When a vacuum cup grips a filled paper sack, the paper must not be sucked up into the cup, where it would tear or shut the Ø25 mm suction port that lies 62 mm off the axis. The part that stops it goes in from below through a 192 mm opening and is held by three M5 screws on a 128 mm circle, against spacers whose lower ends are 31 mm above the seal's face; paper presses on it with 35 kPa or more, thousands of times, along with abrasive and sometimes damp product dust. The yearly number is 60.

The sack should find support over almost the whole opening. A Ø180 disc does that and still passes the 192 mm opening with 6 mm all round.

It is laser-cut from 3 mm stainless 304, since dust and damp would soon wear through a coating. The edges are deburred so that they don't cut paper.

There are 37 holes of Ø14: one in the middle and rings of 6, 12 and 18. Each is small enough to bridge with paper. Together they open 5,700 mm², over eleven times the port, so air still flows when most of them are covered. At least 7 mm of metal remains between holes and at the rim. The wider band between the outer two rings takes the three 5.5 mm screw holes. Bending under a deep vacuum is still to be tested.

The model, in CadQuery:

```python
"""Grid. Its lower face lies on z = 0, which is 28 mm above the seal's face."""

import math
import cadquery as cq

M5_CLEAR = 5.5
GRID_CIRCLE = 128
GRID_D = 180
GRID_T = 3
GRID_HOLE = 14
GRID_RINGS = ((22, 6), (44, 12), (76, 18))


def polar(radius, angle):
    return radius * math.cos(math.radians(angle)), radius * math.sin(math.radians(angle))


def ring_of(diameter, count, start=0):
    return [polar(diameter / 2, start + 360 * k / count) for k in range(count)]


GRID_POSTS = ring_of(GRID_CIRCLE, 3, 30)

grid = cq.Workplane("XY").circle(GRID_D / 2).circle(GRID_HOLE / 2).extrude(GRID_T)
for radius, count in GRID_RINGS:
    grid = grid.cut(
        cq.Workplane("XY")
        .polarArray(radius, 0, 360, count)
        .circle(GRID_HOLE / 2)
        .extrude(GRID_T)
    )
grid = grid.cut(
    cq.Workplane("XY").pushPoints(GRID_POSTS).circle(M5_CLEAR / 2).extrude(GRID_T)
)

result = grid
```
